Behind the wrist motor of a robot arm is an opening, 84 mm wide and 104 high with 12 mm corners, shut by a flat cover 3 mm thick. This part keeps dust and splashes out between the two, to IP54. The cover is 126 × 118 mm with 8 mm corners, and the machined face behind it is slightly larger. Four M4 screws lie 54 mm to each side of the middle and 49 mm above and below it. The cover comes off for service, and traces of grease are likely. One goes in each arm, so 300 a year.

Grease rules out natural rubber, so I take NBR, as soft closed-cell sponge 1 mm thick, squeezed to about 0.8. Solid sheet is too stiff for only four screws: that squeeze takes about 1 MPa or more, so 7 N on each millimetre of the 7 mm strips above and below the window, and the 3 mm aluminium cover would bow by over 1 mm between screws 108 mm apart. The sponge takes about 0.05 MPa. The cover then bows by about 0.1 mm, which leaves half the squeeze to take up the unevenness of its paint. The screws stop just over a quarter turn after the cover touches the gasket, and thread locker holds them there.

The outline follows the cover, 126 × 118 mm, so nothing hangs out and the fitter can line it up by eye. The window matches the opening, 84 × 104 mm. That leaves a land 21 mm wide at the sides and 7 mm at top and bottom. The 4.5 mm screw holes sit in the wide sides, about 11 mm from the window, so a leak past a screw doesn't reach the motor.

It is cut with a plotter's knife: 300 a year doesn't call for a die, and NBR sponge often holds PVC, which gives off hydrogen chloride under a laser.

CAD program (FreeCAD, mm):

```python
"""Tail gasket."""

import FreeCAD as App
import Part
from FreeCAD import Vector

GASKET_T = 1
CLEAR = {3: 3.4, 4: 4.5, 5: 5.5, 6: 6.6, 8: 9, 10: 11, 12: 13.5, 16: 17.5}


def corners(u, v):
    return tuple((a * u, b * v) for a, b in ((1, 1), (-1, 1), (-1, -1), (1, -1)))


TILT_ROOM = (84, 104)
TAIL = (126, 118)
TAIL_SCREWS = corners(54, 49)


def rounded(size, r, thickness):
    box = Part.makeBox(*size, thickness, Vector(-size[0] / 2, -size[1] / 2, 0))
    upright = [e for e in box.Edges if e.BoundBox.ZLength > thickness / 2]
    return box.makeFillet(r, upright)


plate = rounded(TAIL, 8, GASKET_T)
room = rounded(TILT_ROOM, 12, GASKET_T)
holes = [Part.makeCylinder(CLEAR[4] / 2, GASKET_T, Vector(x, y, 0)) for x, y in TAIL_SCREWS]

result = plate.cut([room] + holes)
Part.show(result)
```
